- Ties the right side of a lift column to a robot's sheet floor.
- Origin: centre line at x = 0, with the right side negative; y to the rear, z from the ground.
- Column: flat side face at x = −75, from y = 97.5 to 147.5, with 9 mm holes at y = 119, z = 150 and 280.
- Floor: 3 mm sheet, top at z = 103, with 9 mm holes at x = −99, y = 82 and 128.
- A cross beam runs behind the column from y = 147.5.
- Load: 170 N on a boom's extended tip, 697 mm from the centre line, puts 118 Nm on the column's foot. Take it as reversing. A matching bracket holds the other side at x = +99.
- Dry interior. 10 a year.

The floor bolts of the two sides are 198 mm apart, so 118 Nm tries to lift this foot with about 600 N, if the foot takes it all.

An angle of 3 mm 5052 does the job without welding. The lift bends it at the corner: 600 N × 21 mm over a 78 mm wide bend gives about 108 MPa, below the sheet's yield of about 190 MPa.

That width is why the foot runs from y = 66 to 144. It also puts one floor bolt well ahead of the column, where it resists the column leaning back. It ends 3.5 mm short of the cross beam.

The upright leg reaches z = 300, past the upper bolt. Its front edge slopes from full width at z = 135 to 44 mm at the top, since only the bolts at y = 119 need metal there. The foot is 38 mm deep, which leaves room for a spanner on the M8 nuts.

The part in build123d (millimetres):

```python
"""Right gusset."""

import math
from functools import cache
from build123d import *

PLATE = 3
FLOOR_Z = 100
FLOOR_TOP = FLOOR_Z + PLATE
COLUMN_SECTION = (150, 50, 6)
FRONT, SIDE = Plane.XZ, Plane.YZ  # seen from the front (normal -y) and from the left (normal +x)
UP = (0, 0, 1)
LEFT = (1, 0, 0)


def outline(corners, grow=0):
    """The flat face inside corners (u, v) or (u, v, radius), grown all round."""
    points, arcs = [Vector(c[0], c[1]) for c in corners], []
    for k, corner in enumerate(corners):
        here, back, on = points[k], points[k - 1] - points[k], points[(k + 1) % len(points)] - points[k]
        half = math.radians(back.get_angle(on)) / 2
        run = min(corner[2] / math.tan(half), back.length / 2, on.length / 2) if len(corner) > 2 else 0
        middle = (back.normalized() + on.normalized()).normalized() * run * (1 - math.sin(half)) / math.cos(half) if run else Vector()
        arcs.append((here + back.normalized() * run, here + middle, here + on.normalized() * run))
    edges = []
    for before, arc in zip(arcs[-1:] + arcs, arcs):
        edges += [Edge.make_line(before[2], arc[0])] if (before[2] - arc[0]).length > 1e-4 else []
        edges += [Edge.make_three_point_arc(*arc)] if (arc[0] - arc[2]).length > 1e-4 else []
    face = Face(Wire(edges).offset_2d(grow, kind=Kind.INTERSECTION) if grow else Wire(edges))
    return face if face.normal_at().Z > 0 else -face


def prism(plane, corners, start, end, grow=0):
    return Solid.extrude(plane.offset(start) * outline(corners, grow), plane.z_dir * (end - start))


def along_x(corners, x0, x1, grow=0):
    return prism(SIDE, corners, x0, x1, grow)


def along_y(corners, y0, y1, grow=0):
    return prism(FRONT, corners, -y1, -y0, grow)


def folded(path, t, radius=None):
    """The section of a sheet that is bent at each corner of path, and lies to the left of it."""
    points, r = [Vector(*p) for p in path], radius or t
    ways = [(b - a).normalized() for a, b in zip(points, points[1:])]
    near, far = [], []
    for p, before, after in zip(points, ways[:1] + ways, ways + ways[-1:]):
        turn = round(before.cross(after).Z)
        q = p + Vector(0, 0, t).cross(before + after) / (1 + before.dot(after))
        near.append((p.X, p.Y, (r + t * (turn > 0)) * abs(turn)))
        far.append((q.X, q.Y, (r + t * (turn < 0)) * abs(turn)))
    return near + far[::-1]


def rods(points, axis, d, length):
    """Cylinders that start at the points and run along axis: bosses, or holes."""
    return [Solid.make_cylinder(d / 2, length, Plane(p, z_dir=axis)) for p in points]


def bores(points, axis, d, reach=15):
    """Holes through a thin wall that lies near the points."""
    return rods(moved(points, axis, -reach), axis, d, 2 * reach)


def flipped(points):
    return [(-p[0], *p[1:]) for p in points]


def pairs(points):
    return [*points, *flipped(points)]


def moved(points, axis, distance):
    return [tuple(Vector(p) + Vector(axis) * distance) for p in points]


CLEAR = {3: 3.4, 4: 4.5, 5: 5.5, 6: 6.6, 8: 9}
LEG_X = COLUMN_SECTION[0] / 2
GUSSET_SCREWS = [(LEG_X + PLATE, 119, z) for z in (150, 280)]
GUSSET_FEET = pairs([(LEG_X + 24, y, FLOOR_Z) for y in (82, 128)])


@cache
def make_left_gusset():
    with BuildPart() as gusset:
        add(along_y(folded([(LEG_X, 300), (LEG_X, FLOOR_TOP), (LEG_X + 38, FLOOR_TOP)], PLATE), 66, 144))
        add(along_x([(66, 50), (144, 50), (144, 300, 5), (100, 300, 5), (66, 135, 20)], 0, 200), mode=Mode.INTERSECT)
        add(bores(GUSSET_SCREWS, LEFT, CLEAR[8]) + bores(GUSSET_FEET, UP, CLEAR[8]), mode=Mode.SUBTRACT)
    return gusset.part


part = make_left_gusset()
about = Plane.YZ

with BuildPart() as other:
    add(mirror(part, about, mode=Mode.PRIVATE))

result = other.part
```
